This piece steers the starboard oar of a rowing robot and sets how deep it dips. Two a year.

It turns ±19.5° about a fixed upright 2 mm pin. Heights are from the centreline of a 2 mm steering rod, which crosses that axis and slides 10.7 mm through the piece. A ball bearing, 2 × 5 × 2.5, sits on the pin from 2.3 to 4.8. A crank gear's teeth pass 4.75 inboard of the axis, at 5.8 and above. The rod is fixed in a round block, radius 4, whose centre moves between 10.65 and 21.35 inboard.

The oar is a 2 mm rod, pivoted on that block 6.7 below the steering rod and 4 ahead of it. It hangs by its own few grams and points outboard. It must dip 35.6° when the block is nearest and 16.3° when it is furthest. An oar that jams halfway through its return loads the swivel with 7.2 N. It runs in spray at up to 50 strokes a minute, without grease.

A single fixed edge under the oar can set both dips, so no second linkage is needed. The edge must be 3.7 inboard of the axis and 12.9 below the steering rod. With the block near, 6.94 tan 35.6° plus the rod's half thickness gives 6.2 of drop from the oar's pivot. With it far, 17.64 tan 16.3° gives 6.2 as well.

That sill belongs to a loop hung below the body, 4 ahead of the axis. Its slot is 3 wide and 8 high, so the oar can rise and fall but not wander.

The body is 9 in diameter and stops at 4.8, which is 1 below the gear. The bearing's seat is reamed to 4.97 and leaves a 2 mm wall. Bosses lengthen the rod's 2.2 bore to 10.6, and at its nearest the block still clears them by 1.35. Sintered PA12 makes body, loop and sill in one piece, and runs dry on steel.

The part in OpenSCAD (millimetres):

```openscad
// Starboard swivel: the port one mirrored, so that inboard is -y. Ahead is -x, and the steering rod's centreline lies at z = 95.2.

$fn = 96;

eps = 0.01;
PIN = 2;  // every pin and rod
BEARING_SEAT = 4.97;
RUNNING_HOLE = 2.2;  // printed, for a pin that turns or slides
LEAD_IN = 0.3;
BEARING_W = 2.5;
BEARING_RELIEF = 4.3;
CRANK_R = 5.35;
SWIVEL_REACH = 16;  // the oars sweep 19.5 degrees each way
STEER_Z = 95.2;
SWIVEL_D = 9;
SWIVEL_BOTTOM = 92;
SWIVEL_TOP = 100;
SWIVEL_BOSS = 5.3;
OAR_OFFSET = -4;
OAR_Z = 88.5;
POWER_DIP = 35.6;
RECOVERY_DIP = 16.3;
LOOP_W = 7;
LOOP_T = 1.8;
LOOP_BOTTOM = 77;
LOOP_TOP = 88.5;
SLOT_W = 3;
SLOT_BOTTOM = 79;
SLOT_TOP = 87;
SILL_REACH = (2 * CRANK_R * tan(RECOVERY_DIP) + PIN / 2 * (1 / cos(RECOVERY_DIP) - 1 / cos(POWER_DIP)))
    / (tan(POWER_DIP) - tan(RECOVERY_DIP));
SILL_Y = SWIVEL_REACH - CRANK_R - SILL_REACH;
SILL_Z = OAR_Z - SILL_REACH * tan(POWER_DIP) - PIN / 2 / cos(POWER_DIP);


// A hole with a lead-in at its mouth, down from the origin.
module entry_hole(diameter, depth) {
    translate([0, 0, -depth])
        cylinder(d = diameter, h = depth + eps);
    translate([0, 0, -LEAD_IN])
        cylinder(r1 = diameter / 2, r2 = diameter / 2 + LEAD_IN + eps, h = LEAD_IN + eps);
}

module loop_profile() {
    inner = OAR_OFFSET + LOOP_W / 2;
    difference() {
        union() {
            translate([OAR_OFFSET, (LOOP_BOTTOM + LOOP_TOP) / 2])
                offset(r = 0.8)
                    square([LOOP_W - 2 * 0.8, LOOP_TOP - LOOP_BOTTOM - 2 * 0.8], center = true);
            polygon([
                [inner, SLOT_TOP],
                [inner + LOOP_W / 2, SWIVEL_BOTTOM],
                [inner + LOOP_W / 2, SWIVEL_BOTTOM + eps],
                [inner - 2, SWIVEL_BOTTOM + eps],
                [inner - 2, SWIVEL_BOTTOM],
                [inner - 3, LOOP_TOP]
            ]);
        }
        translate([OAR_OFFSET - SLOT_W / 2, SLOT_BOTTOM])
            square([SLOT_W, SLOT_TOP - SLOT_BOTTOM]);
    }
}

// Turns on an upright pin; the steering rod slides through it, and the oar lies in its loop. +y is inboard, z as on the robot.
module port_swivel() {
    difference() {
        union() {
            translate([0, 0, SWIVEL_BOTTOM])
                cylinder(d = SWIVEL_D, h = SWIVEL_TOP - SWIVEL_BOTTOM);
            translate([0, 0, STEER_Z])
                rotate([90, 0, 0])
                    cylinder(r = 3, h = 2 * SWIVEL_BOSS, center = true);
            rotate([90, 0, 0])
                linear_extrude(height = LOOP_T, center = true)
                    loop_profile();
            // the sill, on the loop's inboard side
            translate([OAR_OFFSET, 0, 0])
                rotate([90, 0, 90])
                    linear_extrude(height = SLOT_W + 2, center = true)
                        polygon([
                            [0, LOOP_BOTTOM],
                            [LOOP_T / 2, LOOP_BOTTOM],
                            [SILL_Y + 0.7, SILL_Z - 2],
                            [SILL_Y + 0.7, SILL_Z],
                            [SILL_Y, SILL_Z],
                            [0, SILL_Z - SILL_Y]
                        ]);
        }
        translate([0, SWIVEL_BOSS, STEER_Z])
            rotate([-90, 0, 0])
                entry_hole(RUNNING_HOLE, 2 * SWIVEL_BOSS + eps);
        translate([0, 0, SWIVEL_TOP])
            entry_hole(BEARING_SEAT, BEARING_W);
        // the drill's point, which clears the bearing's inner ring
        translate([0, 0, SWIVEL_TOP - BEARING_W - 0.3 * BEARING_RELIEF])
            cylinder(r1 = 0, r2 = BEARING_RELIEF / 2 + eps / 0.6, h = 0.3 * BEARING_RELIEF + eps);
    }
}


mirror([0, 1, 0])
    port_swivel();
```
